Under the clear dome of a valve's switch box, a coloured body turns 90° with the valve and is seen through two windows in a fixed black mask. It must be red where it faces the windows with the valve shut; the colour for open is printed on later, as a separate job. Heights are from the cover's top face. The mask's inside is a half sphere of 19.5 mm radius centred at 16 mm, on a nearly straight wall down to the cover. The shaft comes up the middle, 9.95 mm thick, with two flats 7.95 mm apart over its last 8 mm, and ends at 32 mm. Nothing loads the part except its own weight. We make 3,000 a year.

It should fill the windows from every side without touching the mask, so I follow the mask's shape: a closed bell of 18.8 mm radius, 0.7 mm inside it, starting 1.5 mm above the cover. With no load, a 1.5 mm shell in ABS is enough. The colour is in the plastic, so red needs no paint, and the smooth outside can be printed.

A 13 mm hub hangs from the crown, with a socket 7 mm deep that matches the shaft's flats. The flats fix the angle, and the socket's end rests on the shaft at 32 mm, which sets the height. The socket narrows by half a degree a side toward its end, so the bell pushes on easily and sits closely at the top. The wall has 1° of draft, and the whole part leaves a plain two-part mould.

The model, in CadQuery:

```python
"""Beacon."""

from math import cos, radians, sin, sqrt, tan
import cadquery as cq

BASE_H = 46
DOME_PAD_H = 38
SHAFT_D = 10
SHAFT_FLATS = 8
DOME_WALL_H = 16
BEACON_R = 18.8
SHELL = 1.5
DOME_Z = BASE_H + DOME_PAD_H
BEACON_SHAFT_TOP = DOME_Z + 32


BEACON_HUB_L = 7


def bell(r, start=0):
    """A half sphere on a drafted wall."""
    x, z = r * cos(radians(1)), DOME_WALL_H + r * sin(radians(1))
    return (
        cq.Workplane("XZ")
        .moveTo(0, start)
        .lineTo(x + (z - start) * tan(radians(1)), start)
        .lineTo(x, z)
        .threePointArc(
            (r * cos(radians(45)), DOME_WALL_H + r * sin(radians(45))),
            (0, DOME_WALL_H + r),
        )
        .close()
        .revolve(360, (0, 0, 0), (0, 1, 0))
    )


def shaft_outline(wp, grow=0):
    """The double-flatted shaft section, grown by an even margin."""
    r = SHAFT_D / 2 + grow
    y = SHAFT_FLATS / 2 + grow
    x = sqrt(r**2 - y**2)
    return (
        wp.moveTo(-x, -y)
        .lineTo(x, -y)
        .threePointArc((r, 0), (x, y))
        .lineTo(-x, y)
        .threePointArc((-r, 0), (-x, -y))
        .close()
    )


top = BEACON_SHAFT_TOP - DOME_Z
hub_z = top - BEACON_HUB_L
hub_h = BEACON_HUB_L + 3
hub_r = (SHAFT_D + 3) / 2

hub = (
    cq.Workplane("XZ")
    .polyline([
        (0, hub_z),
        (hub_r, hub_z),
        (hub_r + hub_h * tan(radians(1)), hub_z + hub_h),
        (0, hub_z + hub_h),
    ])
    .close()
    .revolve(360, (0, 0, 0), (0, 1, 0))
    .intersect(bell(BEACON_R - 0.5))
)

socket = shaft_outline(
    cq.Workplane("XY", origin=(0, 0, hub_z)), BEACON_HUB_L * tan(radians(0.5))
)
socket = shaft_outline(
    socket.workplane(offset=BEACON_HUB_L, origin=(0, 0, hub_z))
).loft(ruled=True)

result = bell(BEACON_R, 1.5).cut(bell(BEACON_R - SHELL)).union(hub).cut(socket)
```
